The thrust bearings of a ball screw sit in a steel cartridge and need a nut to keep them there. Heights count from the upper face of the bearing pair.

- The outer ring is 47 mm across outside and 37 mm at its inner edge. Only this ring may be touched.
- The inner ring, 30 mm across, turns, and so does the 25 mm screw that passes through.
- The cartridge has an M52 × 1.5 thread from 2 to 9 mm up. Nothing may stand above 9 mm, because the leg's piston comes down close to it.
- The worst axial load is an estimated 22 kN upward, when the leg is driven into its end stop.
- A tool can reach it only from above.

Plan for 180 a year.

The thread starts 2 mm above the bearing, so the nut needs a nose to reach it. The nose is 46 mm across and 2 mm tall, and it bears on the outer ring alone. A 38 mm bore clears the turning inner ring by 4 mm all round.

The threaded part fills the remaining 7 mm. Less a 1 mm chamfer at each end, 5 mm bears fully. Half of π × 51 × 5 mm gives 400 mm² of thread in shear, so 22 kN makes 55 MPa, low for C45.

There is no height for a hexagon. Two 3 mm holes on a 44 mm circle, 5 mm deep, take a pin spanner. The nut is turned and threaded on the bar in one hold, so thread and nose run true, then parted off, faced and oiled. The leg's load reverses and could work the nut loose, so at assembly both threads are wiped free of oil and the nut goes in with medium threadlocker.

The model, in FreeCAD:

```python
"""Ring nut."""

import math
import FreeCAD as App
import Part
from FreeCAD import Vector

DRILL_POINT = 140
BEARING_D = 47
RING_THREAD, RING_H, RING_BORE, RING_PINS, RING_PIN = (52, 1.5), 7, 38, 22, (3, 5)
EDGE, CHAMFER = 0.5, 1


def point_of(d):
    return d / 2 / math.tan(math.radians(DRILL_POINT / 2))


def drilled(d, depth):
    """A blind hole down from z = 0, with the drill's point."""
    tip = point_of(d)
    hole = Part.makeCylinder(d / 2, depth, Vector(0, 0, -depth))
    return hole.fuse(Part.makeCone(0, d / 2, tip, Vector(0, 0, -depth - tip)))


bore, shoulder, rim = RING_BORE / 2, (BEARING_D - 1) / 2, RING_THREAD[0] / 2
top = RING_H + 2

# Half section through (radius, z), anticlockwise
section = [
    (bore, EDGE),
    (bore + EDGE, 0),
    (shoulder - EDGE, 0),
    (shoulder, EDGE),
    (shoulder, 2),
    (rim - CHAMFER, 2),
    (rim, 2 + CHAMFER),
    (rim, top - CHAMFER),
    (rim - CHAMFER, top),
    (bore + EDGE, top),
    (bore, top - EDGE),
]
profile = Part.makePolygon([Vector(r, 0, z) for r, z in section + section[:1]])
nut = Part.Face(profile).revolve(Vector(0, 0, 0), Vector(0, 0, 1), 360)

for x in (-RING_PINS, RING_PINS):
    nut = nut.cut(drilled(*RING_PIN).translated(Vector(x, 0, top)))  # for a pin spanner

result = nut.removeSplitter()
Part.show(result)
```
